- Seat for a bought holding valve on the round barrel of a hydraulic cylinder.
- Datum: the barrel's axis, at its oil port; x along the barrel, toward its mouth.
- Barrel: 146 outside, port 14 across. Its end seam is at x = -27.
- Valve foot: 50 wide, from x = -17 to 118, flat, 93 from the axis so that its pipe lines up. It seals round the port with an O-ring in a groove of 22.
- Valve screws: two M8, at x = 38 and 94. They reach 10 beyond the valve's foot.
- Pressure: 250 bar. Oil must not escape along the screws.
- 20 needed a year.

The barrel is round and the valve flat, so the pad is a piece of 50 x 25 S355 bar with a 146 saddle milled into its underside. It fits the barrel closely and is welded all round, which makes the weld the seal between the two.

It runs from x = -22 to 128: 5 short of the barrel's seam, and past the valve's foot at both ends.

Over the barrel's crown 20 mm of steel remains. The M8 threads are 12 deep and their drill stops at about 15, so 5 mm stays solid under them and only the 14 mm port goes through.

Pressure in the O-ring lifts the valve with 380 mm² × 25 MPa = 9.5 kN, outside the screws. The nearer one sees about 13 kN, which 1.25 diameters of engaged thread in steel can hold. Holes are drilled after welding, so they stay true to each other.

The model, in build123d:

```python
"""Valve pad. Saddled on the barrel, whose axis is its x, and welded all round. Only the port goes through it.
The origin lies on that axis, 58 from the port toward the barrel's mouth, so the port is at x = -58."""

from build123d import *

PITCH = {3: 0.5, 6: 1, 8: 1.25, 10: 1.5, 12: 1.75, 16: 2, 20: 2.5, 24: 3, 42: 4.5}
tele_1 = (146, 130, 105)
plug_t = 25
plug_spigot = 15
cyl_foot = -255
eye_reach = 55
barrel_u = cyl_foot + eye_reach + plug_t
tele_piston_u = barrel_u + plug_spigot
valve_pad = (50, 25, 93)
valve_u = -90
valve_screws = (-20, 36)
LOW, HIGH = (Align.CENTER, Align.CENTER, Align.MIN), (Align.CENTER, Align.CENTER, Align.MAX)


def outline(*corners):
    """A face through corners (x, y), or (x, y, radius) where one is rounded."""
    area = sum(a[0] * b[1] - b[0] * a[1] for a, b in zip(corners, corners[1:] + corners[:1]))
    face = Face(Wire.make_polygon([c[:2] for c in (corners if area > 0 else corners[::-1])]))
    for x, y, radius in (c for c in corners if len(c) == 3 and c[2]):
        face = face.fillet_2d(radius, [face.vertices().sort_by_distance((x, y, 0))[0]])
    return face


def span(x0, x1, y0, y1, radius=0):
    return outline((x0, y0, radius), (x1, y0, radius), (x1, y1, radius), (x0, y1, radius))


def along(x):
    """Stands a sketch up across the x axis: it is drawn in (y, z), and grows from x toward +x."""
    return Plane.YZ.offset(x).location


def holes(diameter, places, depth=None):
    with Locations(*places):
        Hole(diameter / 2) if depth is None else Cylinder(diameter / 2, depth, align=HIGH, mode=Mode.SUBTRACT)


def tapped(size, depth, places, drilled=None):
    """Blind threads, with the tap drill's hole beyond them."""
    holes(size, places, depth)
    holes(round(size - PITCH[size], 1), places, drilled or depth + 2.5 * PITCH[size])


def block(x0, x1, y0, y1, z0, z1, radius=0, mode=Mode.ADD):
    extrude(Pos(0, 0, z0) * span(x0, x1, y0, y1, radius), z1 - z0, mode=mode)


def rounds(diameter, z0, z1, at=Pos(), mode=Mode.ADD):
    with Locations(at * Pos(0, 0, z0)):
        Cylinder(diameter / 2, z1 - z0, align=LOW, mode=mode)


tele_port = tele_piston_u + 12

wide, high, face = valve_pad
with BuildPart() as pad:
    block(-80, 70, -wide / 2, wide / 2, face - high, face)
    rounds(tele_1[0], -100, 100, along(0), Mode.SUBTRACT)
    holes(14, [(tele_port - valve_u, 0)])
    tapped(8, 12, [(x, 0, face) for x in valve_screws])

result = pad.part
```
